Design the motor pinion for the wrist bend of a welding robot. It sits on a 9 mm servo shaft, 16 mm long from its shoulder, with a 3 mm key from 1.5 to 13.5 mm and an M3 thread in the end. From the same shoulder, its mating wheel lies between 8.5 and 15.5 mm: 63 teeth, module 1, at 41 mm centre distance. Torque peaks at 0.73 N m and reverses constantly at up to 3,900 rpm, in grease, and backlash has to stay low. The motor is withdrawn through its own 50 mm pilot bore with the pinion on it. Each robot has one; we make 1,500 robots a year.

Centre distance and wheel leave 19 teeth, and that is enough to put the teeth directly over the shaft. The tooth root is at 8.25 mm radius and the keyway's corner at 6.1, so just over 2 mm of steel remains. No neck or extra bearing is needed.

The peak tooth force is only 730/9.5 = 77 N, so strength doesn't drive the choice of steel. Wear and low play do: 16MnCr5, turned, hobbed, case-hardened and ground.

The teeth are 9 mm wide against the wheel's 7, which forgives 1 mm of axial error either way. Behind them, a 16 mm hub stays below the 16.5 mm root circle, so hob and grinding wheel run out freely over it. The bore is 16.5 mm long, half a millimetre more than the shaft. A washer under the M3 screw therefore clamps the pinion against the shoulder and not the shaft's end. At 21 mm over the tips, it leaves easily with the motor.

The part in CadQuery (millimetres):

```python
"""J5 pinion."""

import math
import cadquery as cq

LEAD_IN = 0.5  # chamfer at every seat, spigot and shaft end
SHAFT = 9
HUB = 16
KEY, KEY_DEPTH = 3, 0.6  # a key sits 0.6 of its height in the shaft (DIN 6885)
BACKLASH = 0.04
MODULE, COUNT = 1, 19
START, WIDTH = 7.5, 9  # where the teeth begin, and their length
TIP = MODULE * (COUNT + 2)
THINNING = MODULE * BACKLASH / 2
LENGTH = START + WIDTH


def polar(radius, angle):
    return (radius * math.cos(math.radians(angle)), radius * math.sin(math.radians(angle)))


def blank():
    """The turned piece, with a lead-in at every corner that stands out."""
    hub, tip, bore = HUB / 2, TIP / 2, SHAFT / 2
    return (
        cq.Workplane("XZ")
        .polyline([
            (hub - LEAD_IN, 0),
            (hub, LEAD_IN),
            (hub, START),
            (tip - LEAD_IN, START),
            (tip, START + LEAD_IN),
            (tip, LENGTH - LEAD_IN),
            (tip - LEAD_IN, LENGTH),
            (bore + LEAD_IN, LENGTH),
            (bore, LENGTH - LEAD_IN),
            (bore, LEAD_IN),
            (bore + LEAD_IN, 0),
        ])
        .close()
        .revolve(360, (0, 0, 0), (0, 1, 0))
    )


def hob():
    """The space around involute teeth of 20 degrees, drawn on a little past the tip circle; the first lies on +x."""
    pitch = MODULE * COUNT / 2
    base, root, tip = pitch * math.cos(math.radians(20)), pitch - 1.25 * MODULE, pitch + 1.1 * MODULE

    def involute(radius):
        angle = math.acos(min(base / radius, 1))
        return math.tan(angle) - angle

    def half(radius):
        return math.degrees((math.pi * MODULE / 2 - THINNING) / (2 * pitch) + involute(pitch) - involute(radius))

    middle = (base + tip) / 2
    space = (
        cq.Workplane("XY", origin=(0, 0, START))
        .circle(TIP / 2 + 1)
        .moveTo(*polar(root, -half(root)))
    )
    for k in range(COUNT):
        angle = 360 * k / COUNT
        if k:
            space = space.lineTo(*polar(root, angle - half(root)))
        space = (
            space.lineTo(*polar(base, angle - half(base)))
            .threePointArc(polar(middle, angle - half(middle)), polar(tip, angle - half(tip)))
            .lineTo(*polar(tip, angle + half(tip)))
            .threePointArc(polar(middle, angle + half(middle)), polar(base, angle + half(base)))
            .lineTo(*polar(root, angle + half(root)))
        )
    return space.close().extrude(WIDTH)


def keyway():
    keyway_top = SHAFT / 2 + (1 - KEY_DEPTH) * KEY + 0.2
    return cq.Workplane("XY").box(keyway_top, KEY, LENGTH, centered=(False, True, False))


result = blank().cut(keyway()).cut(hob())
```
